- Back wall of a moving column that houses two servos. It lets the cable loom in and carries the moving end of a cable chain.
- Datum: middle of the column's lower back edge; y across, z up.
- The column is 200 wide, and its top plate begins at z 499. Its side walls are 10 thick, centred at y ±95, with M4 threads at z 49, 259 and 469.
- Loom: 11 lines, a bundle 43 across, entering at y -65, z 179.
- Chain bracket: two M5 screws at y -65 and -10, z 124. Its foot reaches 13.5 below them. The chain pulls 50 N down, 118 behind the wall.
- Servos fill z 120 to 235 and 344 upward; both need air.
- It rides on the machine, so weight counts.
- 12 a year.

The chain bracket decides the thickness. Its load tips it with 50 x 118 = 5.9 Nm about the foot's lower edge, 13.5 below the screws: about 220 N on each. The bracket's screws go in from behind, and loose nuts inside the closed column would be out of reach, so the thread must be fixed in the wall. In 6 mm an M5 has seven turns and sees about 5 MPa. A 2 mm sheet would have two and a half. Press nuts would give it a thread, and it would be 1 kg lighter, but it would bend 27 times as far under the chain's pull.

At 6 mm, aluminium keeps the weight down. I use 5052, cut by laser, with the bracket's two holes tapped and the window's rims rounded afterwards.

The plate is flat, 200 x 499, with six 4.5 holes along its edges for the side walls. The loom's window is 46 x 52 with 12 mm corners. The bundle passes only 1.5 from its sides, and the square rims that the laser leaves could chafe the cables, so both rims are rounded to 1 mm. Eight slots of 110 x 7 beside the upper servo let warm air out where it gathers.

The model, in OpenSCAD:

```openscad
// Column rear. The brief's datum lies at x -316, z 221 here; the plate reaches back from it to x -322.

$fn = 96;

SADDLE_W = 200;
SADDLE_Z = [-125, 720];
COLUMN_BACK = -316;
COLUMN_SIDE_T = 10;
REAR_T = 6;
SHELF_Z = [221, 241];
COLUMN_SIDE_Y = SADDLE_W / 2 - COLUMN_SIDE_T / 2;
REAR_SCREW_ZS = [270, 480, 690];
REAR_WINDOW = [[-88, -42], [374, 426]];
REAR_WINDOW_R = 12;
REAR_WINDOW_RIM = 1;  // radius, so that the loom doesn't chafe
Y_BRACKET_Z = 371;
Y_BRACKET_SCREW_YS = [-65, -10];
M4_CLEARANCE = 4.5;
Y_BRACKET_HOLE_D = 5;
VENT = [110, 7];
VENT_PITCH = 16;
VENTS = 8;
VENTS_Z = 620;

REAR_FACE = COLUMN_BACK - REAR_T;
RIM_STEPS = 8;
eps = 0.01;

// The plate is drawn flat, with y to the right and z up.
module slot(length, width) {
    hull()
        for (s = [-1, 1])
            translate([s * (length - width) / 2, 0])
                circle(d = width);
}

module plate() {
    linear_extrude(REAR_T)
        difference() {
            translate([-SADDLE_W / 2, SHELF_Z[0]])
                square([SADDLE_W, SADDLE_Z[1] - SHELF_Z[0]]);

            // vents for the motors
            for (i = [0 : VENTS - 1])
                translate([0, VENTS_Z + (i - (VENTS - 1) / 2) * VENT_PITCH])
                    slot(VENT[0], VENT[1]);

            for (s = [-1, 1], z = REAR_SCREW_ZS)
                translate([s * COLUMN_SIDE_Y, z])
                    circle(d = M4_CLEARANCE);

            for (y = Y_BRACKET_SCREW_YS)
                translate([y, Y_BRACKET_Z - 26])
                    circle(d = Y_BRACKET_HOLE_D);
        }
}

// Spans the window between copies of the children at its corner centres.
module window_hull() {
    hull()
        for (y = [REAR_WINDOW[0][0] + REAR_WINDOW_R, REAR_WINDOW[0][1] - REAR_WINDOW_R],
             z = [REAR_WINDOW[1][0] + REAR_WINDOW_R, REAR_WINDOW[1][1] - REAR_WINDOW_R])
            translate([y, z, 0])
                children();
}

function rim_r(i) = REAR_WINDOW_R + REAR_WINDOW_RIM * (1 - cos(90 * i / RIM_STEPS));
function rim_h(i) = REAR_T - REAR_WINDOW_RIM * (1 - sin(90 * i / RIM_STEPS));

// Flares the window out to the upper face; each step runs on a little into the next.
module window_rim() {
    for (i = [0 : RIM_STEPS - 1])
        window_hull() {
            translate([0, 0, rim_h(i)])
                cylinder(h = rim_h(i + 1) - rim_h(i), r1 = rim_r(i), r2 = rim_r(i + 1));
            translate([0, 0, rim_h(i + 1)])
                cylinder(h = eps, r = rim_r(i + 1));
        }
}

module window() {
    window_hull()
        translate([0, 0, -eps])
            cylinder(h = REAR_T + 2 * eps, r = REAR_WINDOW_R);

    // its rims on both faces
    window_rim();
    translate([0, 0, REAR_T])
        mirror([0, 0, 1])
            window_rim();
}

translate([REAR_FACE, 0, 0])
    rotate([90, 0, 90])
        difference() {
            plate();
            window();
        }
```
